We need a spring that stores energy as a walker's shank leans forward over a prosthetic foot, and gives it back at push-off. Target: about 440 Nm/rad at the ankle.

Datum is the ankle axis, x rearward, z up, mm. The spring is clamped under a flat floor at z -52 by four M5 bolts at x -80 and -69, y ±23. It rolls on the floor's rounded rear end at x 9.2. At the heel it must come up to a fitting with a slot 4.15 wide and 50 long, whose bottom lies at x 36.2, z 4.7, leaning 24 degrees forward; five M3 screws cross it 10.5 below that edge, at 10 mm pitch.

A strap pulls the fitting forward and up at 50 degrees with 2.1 kN in each step, on a line 62 mm from the rear end of the floor, for millions of steps. Now and then the ankle reaches its stop at 15 degrees toes up, where the strap pulls with about 3.2 kN. A belt guard ends at x 25, and at x 32 in its middle. Ahead of the bolts the spring also backs the sole, to about x -126. Wet streets; 12 a year.

Over the floor's rear end the pull gives 2.1 kN x 62 mm = 130 Nm on 62 x 5 mm, or 500 MPa; I allow 620. Where the curl begins the lever is shorter and the leaf 4.5 mm thick, and the stress is about the same. I choose 42CrMo4 hardened to 45 HRC, which should last about 750 MPa from zero to peak. At the stop 3.2 kN x 62 mm = 198 Nm gives 770 MPa; with the same allowance that is 950, and this steel yields at about 1300.

The plate is laser cut and bent to a curl of 23 mm inside radius, which passes behind the belt guard. Its outer face is then milled to a taper. The bending moment falls toward the bolts, so the leaf thins from 5 mm to 2 mm just behind them and bends evenly instead of in one place. At the tip it is 4 mm, to enter the slot, and 50 mm wide.

The nose is 3 mm thick where it backs the sole, with a 30 x 44 mm window to save mass. The leaf is hardened after drilling, and painted against rust.

CAD program (build123d, mm):

```python
"""Heel leaf. The parallel spring, 440 Nm/rad, which bends over the frame's rear end: 75 Nm and 620 MPa in a step, where it lasts 750; 950 at the
15 degree stop, where it yields at 1300. Its nose backs the sole."""

from collections import namedtuple
from math import cos, radians, sin, tan
from build123d import *

FRAME_BOTTOM = -52
SOLE_BOLT_X, SOLE_BOLT_Y = (-80, -69), 23
LEAF_FRONT, LEAF_HALF, LEAF_TIP_HALF, LEAF_CORNER_R = -126.5, 31, 25, 6
LEAF_T = (3, 5, 4)
LEAF_TAPER = ((-65, LEAF_T[0]), (-58, 2), (10, LEAF_T[1]))  # x, thickness: it bends evenly
CURL_X, CURL_R, CURL_T, LEAF_LEG, LEAF_LEAN = 26, 23, 4.5, 26.7, 24
LEAF_TIP = (CURL_X + CURL_R * cos(radians(LEAF_LEAN)) - LEAF_LEG * sin(radians(LEAF_LEAN)),
            FRAME_BOTTOM + CURL_R * (1 + sin(radians(LEAF_LEAN))) + LEAF_LEG * cos(radians(LEAF_LEAN)))
LEAF_WINDOW = ((-107, 0), (30, 44, 6))  # ahead of the bolts
TIP_SCREWS, TIP_SCREW_DROP = (-20, -10, 0, 10, 20), 10.5
SIDES = (-1, 1)
UP = (0, 0, 1)
DOWN = (0, 0, -1)
TIP_PLACE = Pos(LEAF_TIP[0], 0, LEAF_TIP[1]) * Rot(0, -LEAF_LEAN, 0)


def outline(plane, *corners):
    """A polygon of corners (u, v) or (u, v, radius)."""
    with BuildSketch(plane) as sketch:
        Polygon(*[c[:2] for c in corners], align=None)
        for u, v, r in (c for c in corners if len(c) == 3):
            fillet(sketch.vertices().sort_by_distance((u, v, 0))[0], r)
    return sketch.sketch


def both_sides(*corners):
    """The corners, and back along their mirror image in the first axis."""
    return [*corners, *[(c[0], -c[1], *c[2:]) for c in corners[::-1]]]


def turned(*profile):
    """A body of revolution about z through (r, z)."""
    with BuildPart() as part:
        revolve(outline(Plane.XZ, *profile), Axis.Z)
    return part.part


def rounded(plane, at, size):
    """A rectangle of (length, width, radius) about a point."""
    with BuildSketch(plane) as sketch:
        with Locations(at):
            RectangleRounded(*size)
    return sketch.sketch


def along(at, way):
    """The place that stands a piece's z axis at a point, along a direction."""
    return Location(Plane(at, z_dir=way))


Bore = namedtuple("Bore", "at way d depth blind fit sink thread pitch threaded", defaults=(False, False, 0, 0, 0, 0))


def cut_bores(bores):
    """Drills the holes in the piece that is being built."""
    for b in bores:
        r, mouth = b.d / 2, max(b.thread, b.d) / 2
        start = [(b.sink / 2, 0), (mouth, b.sink / 2 - mouth)] if b.sink else [(mouth, 0)]
        thread = [(mouth, b.threaded)] + [(r, b.threaded)] * b.blind if b.thread else []
        end = [(r, b.depth), (0, b.depth + r / tan(radians(70)))] if b.blind else [(r, b.depth)] * (not b.thread) + [(0, b.depth)]
        add(along(b.at, b.way) * turned((0, 0), *start, *thread, *end), mode=Mode.SUBTRACT)


SOLE_BOLTS = [(x, s * SOLE_BOLT_Y) for x in SOLE_BOLT_X for s in SIDES]
LEAF_UNDER = FRAME_BOTTOM - LEAF_T[0]
LEAF_BORES = [Bore((x, y, LEAF_UNDER), UP, 5.3, LEAF_T[0]) for x, y in SOLE_BOLTS]
TIP_BORES = [Bore(tuple((TIP_PLACE * Pos(LEAF_T[2], y, -TIP_SCREW_DROP)).position), (-cos(radians(LEAF_LEAN)), 0, -sin(radians(LEAF_LEAN))), 3.2, LEAF_T[2])
             for y in TIP_SCREWS]
LEAF_NARROWS = (-39, -12)  # heights between which it narrows to the tip


def leaf_rear_view(plane):
    corners = both_sides((FRAME_BOTTOM - 10, LEAF_HALF), (LEAF_NARROWS[0], LEAF_HALF, 20), (LEAF_NARROWS[1], LEAF_TIP_HALF, 20), (LEAF_TIP[1] + 4, LEAF_TIP_HALF))
    return outline(plane, *[(y, z, *r) for z, y, *r in corners])


def leaf_side(plane):
    """The inner face is that of the bent plate; the outer one is milled."""
    lean, (x0, t0) = radians(LEAF_LEAN), LEAF_TAPER[-1]
    outer_tip, rise = (LEAF_TIP[0] + LEAF_T[2] * cos(lean), LEAF_TIP[1] + LEAF_T[2] * sin(lean)), (t0 - CURL_T) / (CURL_X - x0)

    def heel(tip, z0, slope):
        """Where the leg's face from the tip meets the face that passes x0 at z0."""
        x = (tip[1] + tip[0] / tan(lean) - z0 + slope * x0) / (slope + 1 / tan(lean))
        return x, z0 + slope * (x - x0)

    return outline(plane, (LEAF_FRONT, FRAME_BOTTOM), (LEAF_FRONT, LEAF_UNDER), *[(x, FRAME_BOTTOM - t, 30) for x, t in LEAF_TAPER],
                   (*heel(outer_tip, FRAME_BOTTOM - t0, rise), CURL_R + CURL_T), outer_tip, LEAF_TIP, (*heel(LEAF_TIP, FRAME_BOTTOM, 0), CURL_R))


with BuildPart() as part:
    extrude(leaf_side(Plane.XZ), LEAF_HALF + 1, both=True)
    extrude(leaf_rear_view(Plane.YZ), -LEAF_FRONT + 1, both=True, mode=Mode.INTERSECT)
    fillet(part.edges().filter_by(Axis.Z).group_by(Axis.X)[0], LEAF_CORNER_R)
    extrude(rounded(Plane.XY.offset(FRAME_BOTTOM), *LEAF_WINDOW), LEAF_T[1], dir=DOWN, mode=Mode.SUBTRACT)
    cut_bores(LEAF_BORES + TIP_BORES)

result = part.part
```
